We need the part that joins a pair of wheels on a small push-along toy car and lets them roll. All positions are from the car's centre plane, the same on both sides.

It turns in a plain 2.1 mm bore through an acetal chassis whose side faces are at 11.8 mm. Each acetal wheel has a hub from 12.0 to 14.6 mm with a 1.4 mm bore. The bore's inner end opens at 45° to 1.8 mm. Outside the hub is a recess 2.5 mm across at its floor, opening into the wheel's face at 15.5 mm; nothing may stand out of it.

A child's hand can put 10 N on each wheel, at 13.95 mm. A 70 N outward pull on one wheel must not free it. Fingers will be damp. We need 400,000 a year.

The 70 N pull decides the ends. A press fit would depend on friction in plastic, so each wheel is trapped between a shoulder and a head.

The body is 1.8 mm, free by 0.3 mm in the bore. At 12.0 mm a 45° shoulder drops to a 1.3 mm spigot, which leaves 0.2 mm between hub and chassis. Once the wheel is on, the spigot is riveted to a head 2.1 mm across and 0.4 mm high, well inside the recess. It bears on 1.92 mm² of hub: 70 / 1.92 = 36 MPa, which acetal stands.

At the spigot's root, 10 N × 1.7 mm / 0.216 mm³ = 79 MPa, low for steel.

At 400,000 a year, cold heading from wire beats turning and wastes no metal. C10C is soft enough for the die and the riveting. Nickel plating keeps off rust.

The part in CadQuery (millimetres):

```python
"""Axle."""

import cadquery as cq

WHEEL_W = 3.5
WHEEL_FACE = 15.7
AXLE_D = 1.8
SPIGOT_D = 1.3
HEAD_D = 2.1
HEAD_H = 0.4
EDGE_R = 0.3
HUB_RECESS = (2.7, 1.1)
HUB_OUT = 0.2
SHOULDER_Y, HEAD_Y = WHEEL_FACE - WHEEL_W - HUB_OUT, WHEEL_FACE - HUB_RECESS[1]  # the axle holds a hub between these


def flipped(points):
    return [(x, -y) for x, y in reversed(points)]


def axle_section(end):
    """Radius and place along the axle, from its middle: the body, a 45 degree shoulder and the spigot with its end, both ways."""
    half = [(AXLE_D / 2, SHOULDER_Y), (SPIGOT_D / 2, SHOULDER_Y + (AXLE_D - SPIGOT_D) / 2), *end]
    return [*flipped(half), *half]


top = HEAD_Y + HEAD_H
axle = (
    cq.Workplane("XZ")
    .polyline(axle_section([(SPIGOT_D / 2, HEAD_Y), (HEAD_D / 2, HEAD_Y), (HEAD_D / 2, top), (0, top)]))
    .close()
    .revolve(360, (0, 0, 0), (0, 1, 0))
    .faces("<Z or >Z")
    .edges()
    .fillet(EDGE_R)
)

result = axle
```
